- Carries side load from a stack of thin spring discs to the bolt through it, in a shaft coupling.
- The stack, from one end: a 5 mm washer, 5 mm of discs, a 5 mm washer. The bolt must squeeze all 15 mm with about 65 kN.
- Disc holes are 15 mm H7; every disc should bear.
- Washer bores are 14.95 mm and must grip this part, so that the pack holds together before bolting.
- The bolt's shank is 12.98 mm and has to slide in by hand after the washers are on.
- Side load is 36.7 kN at peak.
- 6,400 needed a year.

If this part were as long as the stack, the bolt would clamp it and leave the discs loose. At 14.2 mm it ends 0.4 mm inside each washer.

The outside is one plain diameter, 14.99 mm, ground from end to end. A shoulder or relief would leave some discs without a bearing. The same diameter is 0.04 mm over the washer bores, which gives the press fit.

Pressing squeezes the thin wall inward, so the bore is ground to 13.03 mm and is expected to close to about 13.00 mm under the washers. The bolt still slides in. Chamfers of 0.3 mm at both ends, inside and out, lead the part into the washers and the bolt into the part.

It is turned from 42CrMo4 bar, hardened because the discs' edges press on it, then ground in the bore and, on a mandrel, outside. Blackening hardly changes the ground sizes.

The model, in CadQuery:

```python
"""Bushing."""

import cadquery as cq

GAP = 15
FIT_D = 13  # H7, for the bolt's shank; its thread passes freely
DISC_HOLE = 15  # H7
BUSHING_D = DISC_HOLE - 0.01  # a plain sleeve, ground from end to end, so that every disc bears on it
BUSHING_L = GAP - 0.8  # ends inside its two washers, so that the bolt clamps the discs
BUSHING_BORE = FIT_D + 0.03  # pressing the washers on closes it to about FIT_D
LEAD_IN = 0.3

bushing = (
    cq.Workplane("XY")
    .circle(BUSHING_D / 2)
    .circle(BUSHING_BORE / 2)
    .extrude(BUSHING_L)
    .edges("%CIRCLE")
    .chamfer(LEAD_IN)
)

result = bushing
```
